A drone's cargo hatch turns about a pin across the top of the fuselage. This is the moving half of its hinge, glued to the hatch's outside; 60 a year.

Datum is the middle of the pin, a slotted spring pin of 3 x 50 mm, which is held fast in the other half. Where nothing grips it, it springs open to between 3.3 and 3.5 mm. The skin lies 4.5 mm below it and is round, with a radius of 273 mm across the fuselage. The fixed half has two knuckles whose inner faces stand 13 mm to either side of the datum. Its flat top is 1.9 mm below the pin's axis.

The hatch opens by 110° and must find a stop there on the fixed half; two cords come taut at 105° and take the real load. In flight, suction pulls on the hinge with about 70 N. Sun and rain reach it.

The load is small and the shape is awkward: a curved underside, a knuckle and a stop in one piece. At 60 a year that is a filament print, in ASA because it stays outside.

The leaf is 50 mm wide and reaches from 4 to 26 mm ahead of the pin. Its underside copies the fuselage with 0.15 mm left for glue, so about 1,090 mm² are bonded. 70 N makes 0.06 MPa on average and, since the pin lies 15 mm from the middle of the bond, up to 0.33 MPa at its edge, which is still little for a glued joint. It is about 2.5 mm thick at the middle, and thicker toward the sides as the skin falls away.

One knuckle, 25.4 mm wide, fits between the fixed pair with 0.3 mm on each side. It must turn on the pin while the other half grips it, but between the fixed knuckles the pin springs open to as much as 3.5 mm: in a bore of 3.3 mm it would be up to 0.2 mm too thick, and the hinge would bind. So the bore is 3.7 mm, which clears the thickest pin by 0.2 mm and leaves a wall of 1.75 mm round it. Printed bores come out small, so a 3.7 mm drill is run through it. A short nose on the knuckle lands flat on the fixed leaf at 110°. The overhangs are printed on supports.

The part in build123d (millimetres):

```python
"""Hatch hinge leaf."""

import math
from build123d import *

BOND = 0.15  # glue line
BODY = [(-750, 220, 0.36), (-600, 263, 0.215), (-400, 294, 0.1), (-200, 304, 0.008), (0, 298, -0.065), (200, 278, -0.13),
        (450, 237, -0.203), (700, 176, -0.288), (900, 110, -0.375), (1070, 38, -0.47)]
SEAM_REAR = 235


def steps(first, last, count):
    return [first + (last - first) * k / count for k in range(count + 1)]


def meridian(y):
    """Radius and slope of the fuselage at a station."""
    k = max(0, min(len(BODY) - 2, sum(row[0] <= y for row in BODY) - 1))
    (y0, r0, m0), (y1, r1, m1) = BODY[k:k + 2]
    step, d = y1 - y0, y - y0
    a = (3 * (r1 - r0) / step - 2 * m0 - m1) / step
    b = (m0 + m1 - 2 * (r1 - r0) / step) / step ** 2
    return r0 + d * (m0 + d * (a + d * b)), m0 + d * (2 * a + 3 * d * b)


def radius(y, depth=0.0):
    """Radius of the surface that lies this deep under the outside."""
    r, slope = meridian(y)
    return r - depth * math.hypot(1, slope)


def on_shell(x, y, depth=0.0):
    """A plane on the upper half of the fuselage, in the fuselage's frame; its z points outward."""
    r, slope = meridian(y)
    z = math.sqrt(r * r - x * x)
    normal = Vector(x / r, -slope, z / r).normalized()
    return Plane(Vector(x, y, z) - normal * depth, Vector(z, 0, -x), normal)


def contour(first, last, depth):
    return [(radius(y, depth), y) for y in steps(first, last, max(4, round((last - first) / 30)))]


def hull(first, last, depth=0.0):
    """The upper half of the fuselage as a solid, down to this depth under its outside."""
    with BuildPart() as part:
        with BuildSketch():
            with BuildLine():
                outside = Spline(contour(first, last, depth))
                Polyline(outside @ 1, (0, last), (0, first), outside @ 0)
            make_face()
        revolve(axis=-Axis.Y, revolution_arc=180)
    return part.part


DOWN = (Align.CENTER, Align.CENTER, Align.MAX)
KNUCKLE = on_shell(0, SEAM_REAR, -4.5)
HATCH_OPEN = 110
LEAF_SIZE, LEAF_TOP, KNUCKLE_R, KNUCKLE_PIN = (50, 26), -1.9, 3.6, 3
way = -1
knuckles = [(0, 25.4)]
pin = KNUCKLE_PIN + 0.7  # the spring pin opens to as much as 3.5 between the fixed knuckles; drilled to size after printing

with BuildPart() as part:
    with Locations((0, way * (LEAF_SIZE[1] + KNUCKLE_R + 0.6) / 2, LEAF_TOP)):
        Box(LEAF_SIZE[0], LEAF_SIZE[1] - KNUCKLE_R - 0.6, 6, align=DOWN)
    for x, width in knuckles:
        with BuildSketch(Plane.YZ.offset(x)):
            Circle(KNUCKLE_R)
            Polygon(*[(0, -KNUCKLE_R), (way * 6, -KNUCKLE_R), (way * 6, LEAF_TOP), (0, KNUCKLE_R - 1)][::way], align=None)
            if way < 0:
                with Locations(Rot(0, 0, HATCH_OPEN) * Pos(0, LEAF_TOP)):  # the stop, which lands on the other leaf
                    Rectangle(9, 3.5, align=Align.MIN)
            Circle(pin / 2, mode=Mode.SUBTRACT)
        extrude(amount=width / 2, both=True)
    add(KNUCKLE.location.inverse() * hull(SEAM_REAR - 60, SEAM_REAR + 60, -BOND), mode=Mode.SUBTRACT)

result = part.part
```
